Please design the ring that finishes the nose of a welding robot's wrist, round the turning tool flange. It should keep spatter out of the gap there and carry the fixed half of the joint's zero mark. Datum: the last reducer's output face, Z outward along the axis; mm. The wrist's nose is 73 across and ends at Z −5, with a flat on its +Y side 34.4 from the axis. From it the reducer's fixed flange, 64 across, stands out to Z −1. The tool flange is 58 across, starts at Z 0 and turns at up to 1,000°/s. Its own mark is a 2 mm dimple on the rim at Z 5, +X side, and must stay visible. The nose swings between fork cheeks 75 apart. Spatter and hose water reach it. 800 a year.

A round cover for a round gap is a turned part. 6061-T6 tube is close to the finished size and wastes little, and the ring is painted like the wrist.

It presses onto the reducer's 64 mm flange with a bore 0.09 mm smaller, so it needs no screws on a nose with little room. Outside it continues the 73 mm nose, which keeps 1 mm to each fork cheek, and a milled flat at 34.4 mm carries on the one behind.

A lip reaches in to 58.6 mm and leaves 0.3 mm round the turning flange: too little for most spatter, yet free to run. The lip's back stays 0.5 mm off the reducer's fixed face.

The front ends at Z 3, so the flange's dimple at Z 5 remains in view. The matching dimple is drilled into the front face on the +X side.

The part in FreeCAD (millimetres):

```python
"""Nose cap."""

import math
import FreeCAD as App
import Part
from FreeCAD import Vector

lead = 0.5  # lead-in chamfers
point = math.tan(math.radians(20))  # of a 140 degree drill


def chamfered(corners):
    points = []
    for k, (d, z, *size) in enumerate(corners):
        for d2, z2, *_ in (corners[k - 1], corners[(k + 1) % len(corners)]) if size else ():
            share = size[0] / math.hypot((d2 - d) / 2, z2 - z)
            points.append((d + (d2 - d) * share, z + (z2 - z) * share))
        points += [(d, z)] * (not size)
    return points


def turned(profile):
    """A solid of revolution about Z, from (radius, z) corners."""
    points = [Vector(r, 0, z) for r, z in profile]
    face = Part.Face(Part.makePolygon(points + points[:1]))
    return face.revolve(Vector(0, 0, 0), Vector(0, 0, 1), 360)


t_gear_flange = 64
nose_d = 73
nose_to = 67
t_face = 72  # the T reducer's output face
nose_flat = 34.4
flange_d = 58
cap_end, cap_bore = 3, t_gear_flange - 0.09

# corners (diameter, z) or (diameter, z, chamfer)
nose_cap_section = [
    (cap_bore, nose_to - t_face, lead),
    (nose_d, nose_to - t_face, 0.3),
    (nose_d, cap_end, 1.2),
    (flange_d + 0.6, cap_end, 0.3),
    (flange_d + 0.6, -0.5),
    (cap_bore, -0.5),
]
piece = turned([(d / 2, z) for d, z in chamfered(nose_cap_section)])

# flat
flat = Part.makeBox(36, nose_d / 2 - nose_flat + 0.1, 16, Vector(-18, nose_flat, -8))

# zero mark: a dimple, drilled in a jig. With a joint at 0, the marks of its two links
# stand in line, and its encoder is set again by them.
r, depth = 1, 1.8
zero_mark = turned([(0, 0), (r, 0), (r, -depth), (0, -depth - r * point)])
zero_mark.translate(Vector(flange_d / 2 + 3.5, 0, cap_end + 1))

result = piece.cut(flat).cut(zero_mark)
Part.show(result)
```
